On the drive shaft of a 3-tonne hand chain hoist, this hub carries the hand wheel and its slipping clutch, and screws itself against a brake facing (31 to 64 mm diameter) to lift or hold, with up to 27 N m. Measured outward from that facing, the shaft is 15 mm thick up to 8.8 mm and has a right-hand Tr14 x 9 (P3) thread from 16.3 to 41.3 mm; the wheel's web, with a 30 mm bore, lies at 9.3 to 16.3 mm between two 2.5 mm friction rings, followed by a sliding pressure ring with a 4.3 mm tongue reaching in to a radius of 10.4 mm, disc springs of 25.4 mm bore, an MB5 tab washer and a KM5 ring nut ending at 38.1 mm. A washer fixed to the shaft at 41.3 to 45.3 mm, 16 mm across with an arm to 12 mm radius, must stop the hub after 60 degrees of unscrewing without being clamped by it; 3,000 a year, greased thread, dry friction faces.

Nearly every face is round about one axis, so the hub is turned from C45 bar; only the keyway and the stop are milled.

A 64 mm flange, 6.8 mm thick, presses the brake facing on one side and the first clutch ring on the other. The wheel turns on a 29.92 mm seat. This seat ends 1 mm short of the pressure ring, which can therefore follow the wear.

Inside, a 15.1 mm bore guides the hub on the shaft and gives the threading tool its run-out. The three-start thread is 21.5 mm long and stays fully engaged when the hub backs off.

The stop is half a ring on the hub's end, 6 mm high. It meets the washer's arm sideways. Sixty degrees moves the hub 9 x 60 / 360 = 1.5 mm, and 1 mm still separates the end faces, so they can't jam. At 22.8 mm outside, the half ring lets the M25 x 1.5 nut pass over it.

One 5 mm keyway holds both pressure ring and tab washer. Its floor leaves at least 2.4 mm of wall.

CAD program (FreeCAD, mm):

```python
"""Clutch hub. Half a ring on its end is the dog that meets the check washer.

Z points outward along the shaft; the brake facing meets the hub at z = 45.7 (CLUTCH_AT), not at 0.
"""

import FreeCAD as App
import Part
from FreeCAD import Vector
from math import cos, pi, radians, sin, tan

SHAFT_NEEDLES = (15, 21, 12)
FRICTION_RING = (31, 64, 2.5)  # bore, outside, thickness
BRAKE_AT = 36
SEAT_D = 30
RATCHET_AT, RATCHET_T = BRAKE_AT + FRICTION_RING[2], 4.7
CLUTCH_AT = RATCHET_AT + RATCHET_T + FRICTION_RING[2]
BRAKE_THREAD, BRAKE_LEAD, BRAKE_PITCH, THREAD_ROOT, THREAD_TIP = 14, 9, 3, 0.25, 1.05  # ISO 2904 Tr14 x 9 (P3)
THREAD_AT = 56
HAND_WHEEL_AT = 72
HAND_WHEEL_W = 34
WEB_T = 7
WEB_AT = HAND_WHEEL_AT - HAND_WHEEL_W / 2
PRESSURE_AT = WEB_AT + WEB_T + FRICTION_RING[2]
CLUTCH_THREAD, CLUTCH_END, KEYWAY_W, KEYWAY_FLOOR = 25, 84.5, 5, 10  # for ISO 2982 KM5 and MB5
DOG_BORE, DOG_D, DOG_H = 16.8, 22.8, 6


def turned(*points):
    """A half section of (radius, z) points, revolved about Z."""
    outline = [Vector(r, 0, z) for r, z in points]
    face = Part.Face(Part.makePolygon(outline + outline[:1]))
    return face.revolve(Vector(0, 0, 0), Vector(0, 0, 1), 360)


def stepped(start, steps, ends=0.5):
    """Half section of a shaft with chamfered ends; each step is (diameter, z of its end), and a cone adds its diameter there."""
    points, z = [], start
    for d, end, *cone in steps:
        points, z = points + [(d / 2, z), ([d, *cone][-1] / 2, end)], end
    first, last = points[0][0], points[-1][0]
    return [(0, start), (first - ends, start), (first, start + ends), *dict.fromkeys(points[1:-1]), (last, z - ends), (last - ends, z), (0, z)]


NUT_BORE = BRAKE_THREAD - BRAKE_PITCH
NUT_ROOT = BRAKE_THREAD + 2 * THREAD_ROOT


def helix(radius, z):
    """One turn of the brake thread's lead, from (radius, 0, z)."""
    angles = [2 * pi * i / 72 for i in range(73)]
    points = [Vector(radius * cos(a), radius * sin(a), z + BRAKE_LEAD * a / (2 * pi)) for a in angles]
    curve = Part.BSplineCurve()
    curve.interpolate(Points=points, Parameters=angles)
    return curve


def brake_grooves(root_d, depth, start, end):
    """The three starts of the brake thread; they widen outward from the root, or inward if the depth is negative."""
    half, mouth = THREAD_TIP / 2, THREAD_TIP / 2 + abs(depth) * tan(radians(15))
    root = root_d / 2
    corners = [(root, -half), (root + depth, -mouth), (root + depth, mouth), (root, half)]
    curves = [helix(r, z) for r, z in corners]
    sides = [a.makeRuledSurface(b).toShape() for a, b in zip(curves, curves[1:] + curves[:1])]
    outline = [Vector(r, 0, z) for r, z in corners]
    section = Part.Face(Part.makePolygon(outline + outline[:1]))
    turn = Part.makeSolid(Part.makeShell(sides + [section, section.translated(Vector(0, 0, BRAKE_LEAD))]))
    return [turn.translated(Vector(0, 0, k * BRAKE_PITCH)) for k in range(int((start - BRAKE_LEAD) // BRAKE_PITCH), int(end // BRAKE_PITCH) + 2)]


CLUTCH_HUB = stepped(CLUTCH_AT, [(FRICTION_RING[1], WEB_AT - FRICTION_RING[2]), (SEAT_D - 0.08, PRESSURE_AT - 1), (CLUTCH_THREAD, CLUTCH_END - 1),
                                 (CLUTCH_THREAD, CLUTCH_END, DOG_D), (DOG_D, CLUTCH_END + DOG_H)])
PILOT_D, PILOT_END = SHAFT_NEEDLES[0] + 0.1, THREAD_AT + 7

grooves = brake_grooves(NUT_ROOT, -2, PILOT_END, CLUTCH_END)

hub = turned(*CLUTCH_HUB)
hub = hub.cut(Part.makeBox(DOG_D, 2 * DOG_D, DOG_H, Vector(0, -DOG_D, CLUTCH_END)))
hub = hub.cut(Part.makeCylinder(DOG_BORE / 2, DOG_H, Vector(0, 0, CLUTCH_END))).removeSplitter()
hub = hub.cut(Part.makeCylinder(NUT_BORE / 2, CLUTCH_END + DOG_H))
hub = hub.cut(Part.makeCylinder(PILOT_D / 2, PILOT_END))
for turn in grooves:
    hub = hub.cut(turn)

# keyway, with a round end at the seat and open at the dog
half_w, key_z, key_top = KEYWAY_W / 2, PRESSURE_AT - 1, CLUTCH_END + DOG_H
p1 = Vector(KEYWAY_FLOOR, -half_w, key_z)
p2 = Vector(KEYWAY_FLOOR, half_w, key_z)
p3 = Vector(KEYWAY_FLOOR, half_w, key_top)
p4 = Vector(KEYWAY_FLOOR, -half_w, key_top)
keyway = Part.Wire([
    Part.Arc(p1, Vector(KEYWAY_FLOOR, 0, key_z - half_w), p2).toShape(),
    Part.LineSegment(p2, p3).toShape(),
    Part.LineSegment(p3, p4).toShape(),
    Part.LineSegment(p4, p1).toShape(),
])
hub = hub.cut(Part.Face(keyway).extrude(Vector(SEAT_D / 2, 0, 0)))

result = hub
Part.show(result)
```
